A palletizing robot stands on a concrete floor. This part lies between the two and spreads the robot's load over the floor's anchors.

- Four steel pads, 190 × 120 × 25 mm, are joined to its top, centred on the diagonals 396.6 mm from the middle. The robot's feet stand on them and reach 380 mm fore and aft and 360 mm sideways.
- The floor takes bonded M16 studs that stand 62 mm above the concrete. Their nuts are tightened from above, with the robot in place.
- On one side a cable box begins 385 mm from the middle, reaches 290 mm to either side and hangs 39 mm above this part's top.
- Loads: tipping about 11,000 N m in any direction, twist 7,300 N m.
- Floors are uneven; it must be set level.
- Space: 1,300 × 1,200 mm. 600 a year.

The nuts must be reached beside the robot's feet, so the studs go round the edge: five along each side at 480 mm and three more at 450 mm on the side away from the box. None stands under the box, where a stud would reach 42 mm above the plate and the box hangs at 39 mm. That makes thirteen.

Tipping about the edge opposite the box, the farthest stud pulls 11 × 10⁶ × 940 / 3.42 × 10⁶ = 3.0 kN. The twist adds about 1.4 kN of shear. Both are modest for M16.

This gives a plate of 980 × 1,060 mm. I cut it by laser from 20 mm S235, which welds readily to the pads. The stud holes are 18 mm, for studs that stand slightly off. Eight tapped M12 holes near the corners take levelling screws, which lift the plate off an uneven floor until it is true. The gap beneath is then filled with non-shrink grout, and the nuts are tightened only when it has set: without it they would bend the plate between the screws, and the tipping load would stand on the screws' points instead of the plate's edge.

CAD program (build123d, mm):

```python
"""Floor plate."""

import math
from collections import namedtuple
from build123d import *

X = Vector(1, 0, 0)
Z = Vector(0, 0, 1)
DOWN = (Align.CENTER, Align.CENTER, Align.MAX)
Facing = namedtuple("Facing", "name way points d stock island", defaults=(4, 0))
Flat = namedtuple("Flat", "name way points size stock along", defaults=(4, X))
Bore = namedtuple("Bore", "name way points steps lead", defaults=(1,))  # steps: (diameter, depth)
Drilled = namedtuple("Drilled", "name way points d depth head sink", defaults=(None, 0))  # head: counterbore (diameter, depth)
Tapped = namedtuple("Tapped", "name way points d length through pitch", defaults=(False, None))
Groove = namedtuple("Groove", "name way points d width")
Keyseat = namedtuple("Keyseat", "name way points length width depth")
COARSE = {3: 0.5, 4: 0.7, 5: 0.8, 6: 1, 8: 1.25, 10: 1.5, 12: 1.75, 16: 2, 20: 2.5, 24: 3}
DRILL_POINT = 140
PLATE = (980, 1060, 20)
ANCHORS = [(225 * i, 240 * j) for i in range(-2, 3) for j in range(-2, 3) if abs(j) == 2 or i == -2]  # none under the connector box
ANCHOR_HOLES = Drilled("anchor holes", Z, [(*p, PLATE[2]) for p in ANCHORS], 18, PLATE[2])
PLATE_JACKS = Tapped("levelling screw holes", Z, [(i * x, j * y, PLATE[2]) for x, y in ((345, 485), (450, 390)) for i in (-1, 1) for j in (-1, 1)], 12, PLATE[2], True)


def section(profile):
    """The half section (radius, z) of a turned piece."""
    with BuildSketch(Plane.XZ) as sketch:
        with BuildLine():
            Polyline(*profile, close=True)
        make_face()
    return sketch.sketch


def pitch_of(tapped):
    return tapped.pitch or COARSE[tapped.d]


def cutter(f):
    """What one machined feature takes away, with z along its way."""
    point = lambda d: d / 2 / math.tan(math.radians(DRILL_POINT / 2))
    with BuildPart() as tool:
        if isinstance(f, Facing):
            revolve(section([(f.island / 2, 0), (f.d / 2, 0), (f.d / 2, f.stock), (f.island / 2, f.stock)]), Axis.Z)
        elif isinstance(f, Flat):
            with BuildSketch():
                RectangleRounded(*f.size, 10)
            extrude(amount=f.stock)
        elif isinstance(f, Keyseat):
            with BuildSketch():
                SlotOverall(f.length, f.width)
            extrude(amount=-f.depth)
        elif isinstance(f, Groove):
            Cylinder(f.d / 2, f.width, align=DOWN)
        elif isinstance(f, Bore):
            for d, depth in f.steps:
                Cylinder(d / 2, depth, align=DOWN)
            if f.lead:
                Cone(f.steps[0][0] / 2, f.steps[0][0] / 2 + f.lead, f.lead, align=DOWN)
        elif isinstance(f, Drilled):
            Cylinder(f.d / 2, f.depth, align=DOWN)
            with Locations((0, 0, -f.depth)):
                Cone(0, f.d / 2, point(f.d), align=DOWN)
            if f.head:
                Cylinder(f.head[0] / 2, f.head[1], align=DOWN)
            if f.sink:
                Cone(0, f.sink / 2, f.sink / 2, align=DOWN)
        else:
            Cylinder(f.d / 2, f.length, align=DOWN)
            if not f.through:
                core, depth = f.d - pitch_of(f), f.length + 3 * pitch_of(f)
                revolve(section([(0, 0), (core / 2, 0), (core / 2, -depth), (0, -depth - point(core))]), Axis.Z)
    return tool.part


def machine(*features):
    """Cuts machined features into the part that is being built."""
    tools = []
    for f in features:
        along = f.along if isinstance(f, Flat) else Z if isinstance(f, Keyseat) else None
        tool = cutter(f)
        tools += [tool.moved(Plane(origin=p, x_dir=along, z_dir=f.way).location) for p in f.points]
    if tools:
        add(tools, mode=Mode.SUBTRACT)


with BuildPart() as plate:
    with BuildSketch():
        RectangleRounded(*PLATE[:2], 4)
    extrude(amount=PLATE[2])
    machine(ANCHOR_HOLES, PLATE_JACKS)

result = plate.part
```
